- Closes a small worm drive from above, keeps its grease in and steadies the wheel's pin.
- Datum: output axis, with z = 0 at the split, which is the height of the worm's axis.
- Worm wheel: 35 mm across, up to z = 2.6. The 3 mm pin it runs on turns slowly and ends at z = 5.3.
- Worm: 7 mm, along x at y = -19.6. Its 9 x 4 mm ball bearing lies at x = -15 to -11; a 7 mm clip beside it reaches x = -15.6, and the worm's end is at x = -16.7.
- Motor plate: 28 x 10.3 x 1 mm, outer face at x = 21, free to float 0.4 mm each way. Two screw heads, 5.6 mm across and 2.4 mm high, stand on its inner face, 8.5 mm to each side of the worm's axis. Behind it comes a 24.4 mm can.
- The case below offers three 5 mm cones, 0.8 mm high, with pilots for 2.2 mm screws: at radius 23.2 mm, 60° and 170°, and at x = 6, y = -28.4.
- A roof lies at z = 7.7.
- Worm thrust peaks at 34 N either way, and loads the pin sideways as much.
- 120,000 a year.

The roof decides the height: 5.2 mm of room plus a 1.8 mm wall ends at z = 7.0, which leaves 0.7 mm. Within that, the lid mirrors the worm's trough, bearing pocket and motor slot, so thrust and plate are held round both halves.

A blind boss under the roof takes the pin's tip in a 3.2 mm bore. The pin enters by 2.2 mm. Standing free for 16 mm, it would bend by only 0.03 mm at the tip under the 34 N, but the output shaft that holds it can lean in its bushes and move the tip by another 0.1 mm, which tilts the wheel in the mesh. The bore, with 0.1 mm of play all round, stops the tip before the two add up. The boss ends 0.5 mm above the wheel's hub, which also keeps the wheel from climbing.

Three ears, 2.6 mm thick, carry the screws. Conical recesses drop over the case's cones, so the halves of the bearing pocket line up before the screws are driven.

PA6-GF30, moulded, stays stiff in warm grease. Every hollow opens downward except the gap for the motor's can, which runs through the roof and widens upward, so the mould needs no slides.

The model, in build123d:

```python
"""Gear lid. The origin lies on the output axis, 36.5 mm below the split: the brief's z = 0 is WORM_Z here."""

import math
from build123d import *

THIN = 1.8  # inner mouldings
DRAFT = 1
SMALL_CLEAR = 2.5
SMALL_POST_D = 5
WORM_MODULE = 0.7
WORM_D = 5.6
WHEEL_TEETH = 48
WORM_OD = WORM_D + 2 * WORM_MODULE
WORM_Y, WORM_Z = -(WORM_D + WHEEL_TEETH * WORM_MODULE) / 2, 36.5
WORM_X = (-16.7, -11, -6, 6, 17.5)  # end, bearing's shoulder, thread from and to, end of the hub
BEARING_D = 9
BEARING_W = 4
BEARING_X = WORM_X[1] - BEARING_W
BEARING_LIP_D = 7.6
BEARING_LIP_T = 1.3
BEARING_PLAY = 0.08
SUN_PIN = (3, 20)
SUN_PIN_Z = 21.8
WHEEL_HUB_Z = 39.1
SUN_PLAY = 0.5
POT_R = 18.1
TRAY_H = 5.2
LID_SCREWS = [(23.2 * math.cos(math.radians(a)), 23.2 * math.sin(math.radians(a))) for a in (60, 170)] + [(6, -28.4)]
LID_EAR_T, LID_SPIGOT = 2.6, 0.8
MOTOR_X = 21
MOTOR_D = 24.4
MOTOR_PLATE, MOTOR_PLATE_T, MOTOR_FLOAT = (28, 2 * TRAY_H), 1, 0.4  # the plate floats along the shaft in its slots, so the motor takes no thrust


def lean(height, angle=DRAFT):
    return abs(height) * math.tan(math.radians(angle))


def polar(r, angle):
    return r * math.cos(math.radians(angle)), r * math.sin(math.radians(angle))


def peg(d, z0, z1, draft=DRAFT):
    """A post or hole of diameter d at z0 that narrows toward z1 (widens, if the draft is negative)."""
    plane = Plane((0, 0, z0), z_dir=(0, 0, math.copysign(1, z1 - z0)))
    if not draft:
        return Solid.make_cylinder(d / 2, abs(z1 - z0), plane)
    return Solid.make_cone(d / 2, d / 2 - lean(z1 - z0, draft), abs(z1 - z0), plane)


def bar(x0, x1, y0, y1, z0, z1, draft=DRAFT):
    """A rib or pocket with these limits at z0, drafted toward z1."""
    faces = [Face.make_rect(abs(x1 - x0) - 2 * e, abs(y1 - y0) - 2 * e, Plane(((x0 + x1) / 2, (y0 + y1) / 2, z))) for z, e in ((z0, 0), (z1, lean(z1 - z0, draft)))]
    return Solid.make_loft([f.outer_wire() for f in faces], ruled=True)


def turned(*points):
    """A section of (radius, z) corners, revolved about z."""
    with BuildPart() as solid:
        with BuildSketch(Plane.XZ):
            Polygon(*points, align=None)
        revolve(axis=Axis.Z)
    return solid.part


def along_worm(x):
    """A place on the worm's axis, with z along it."""
    return Pos(x, WORM_Y, WORM_Z) * Rot(0, 90, 0)


def tray_body(way, grow):
    """The half of the gear housing below (way -1) or above (1) the worm's axis, grow outside its room."""
    z, half, trough = WORM_Z + way * (TRAY_H + grow), MOTOR_PLATE[0] / 2, WORM_OD / 2 + 0.7 + grow
    x0, x1 = MOTOR_X - 4.7 - grow, MOTOR_X + 2
    with BuildPart() as body:
        add(peg(2 * (POT_R + grow), WORM_Z, z))
        add(bar(WORM_X[1] + BEARING_LIP_T - grow, x0 + 2, WORM_Y - trough, WORM_Y + 9, WORM_Z, z))
        if grow:
            with BuildSketch(Plane.XY.offset(WORM_Z)):
                with Locations(((x0 + x1) / 2, WORM_Y)):
                    RectangleRounded(x1 - x0, 2 * (half + grow), 1.5)
            extrude(amount=z - WORM_Z, taper=DRAFT)
        else:
            add(bar(x0, MOTOR_X - 0.5, WORM_Y - MOTOR_D / 2 - 0.1, WORM_Y + MOTOR_D / 2 + 0.1, WORM_Z, z))
            add(bar(8, x0 + 2, WORM_Y, WORM_Y + MOTOR_D / 2 + 0.1, WORM_Z, z))
        # seat of the worm's bearing, between two lips that bear on its outer ring
        end = WORM_X[0] - 0.6 - grow
        for d, start, stop in [(BEARING_D + 2 * grow, end, WORM_X[1] + 1)] if grow else [(BEARING_LIP_D, end, WORM_X[1] + 2), (BEARING_D, BEARING_X - BEARING_PLAY, WORM_X[1] + BEARING_PLAY)]:
            add(along_worm(0) * peg(d, end - 1, 0, 0) & bar(start, stop, WORM_Y - 8, WORM_Y + 8, WORM_Z, z))
    return body.part


def motor_way(way):
    """The slot for the motor's plate, and the gap for its can."""
    half = MOTOR_PLATE[0] / 2 + 0.1
    return [bar(MOTOR_X - MOTOR_PLATE_T - MOTOR_FLOAT, MOTOR_X + MOTOR_FLOAT, WORM_Y - half, WORM_Y + half, WORM_Z, WORM_Z + way * TRAY_H, 0.6),
            bar(MOTOR_X - MOTOR_FLOAT - 0.2, MOTOR_X + 5, WORM_Y - MOTOR_D / 2 - 0.3, WORM_Y + MOTOR_D / 2 + 0.3, WORM_Z, WORM_Z + way * (TRAY_H + THIN + 1), -DRAFT)]


def ear_web(place, width, z0, z1):
    """The web from a screw's boss to the housing's wall."""
    x, y = place
    toward = (x, WORM_Y - 5) if y < WORM_Y else polar(POT_R + 1, math.degrees(math.atan2(y, x)))
    return Pos(x, y) * Rot(0, 0, math.degrees(math.atan2(toward[1] - y, toward[0] - x))) * bar(0, math.dist(place, toward), -width / 2, width / 2, z0, z1)


LID_TOP = WORM_Z + TRAY_H + THIN

with BuildPart() as lid:
    add(tray_body(1, THIN))
    for place in LID_SCREWS:
        add(Pos(*place) * peg(SMALL_POST_D + 2.4, WORM_Z, WORM_Z + LID_EAR_T))
        add(ear_web(place, 5, WORM_Z, WORM_Z + LID_EAR_T))
    add(tray_body(1, 0), mode=Mode.SUBTRACT)
    add(motor_way(1), mode=Mode.SUBTRACT)
    # blind bearing for the tip of the wheel's pin
    bore, mouth, end = SUN_PIN[0] / 2 + 0.1, WHEEL_HUB_Z + SUN_PLAY, SUN_PIN_Z + SUN_PIN[1] + SUN_PLAY
    add(peg(SUN_PIN[0] + 3.2, LID_TOP - 1, mouth))
    add(turned((0, mouth), (bore + 0.3, mouth), (bore, mouth + 0.3), (bore, end), (0, end)), mode=Mode.SUBTRACT)
    with Locations(*LID_SCREWS):
        add(peg(SMALL_POST_D + 0.15, WORM_Z, WORM_Z + LID_SPIGOT, 8), mode=Mode.SUBTRACT)
        add(peg(SMALL_CLEAR, WORM_Z, WORM_Z + LID_EAR_T, 0), mode=Mode.SUBTRACT)

result = lid.part
```
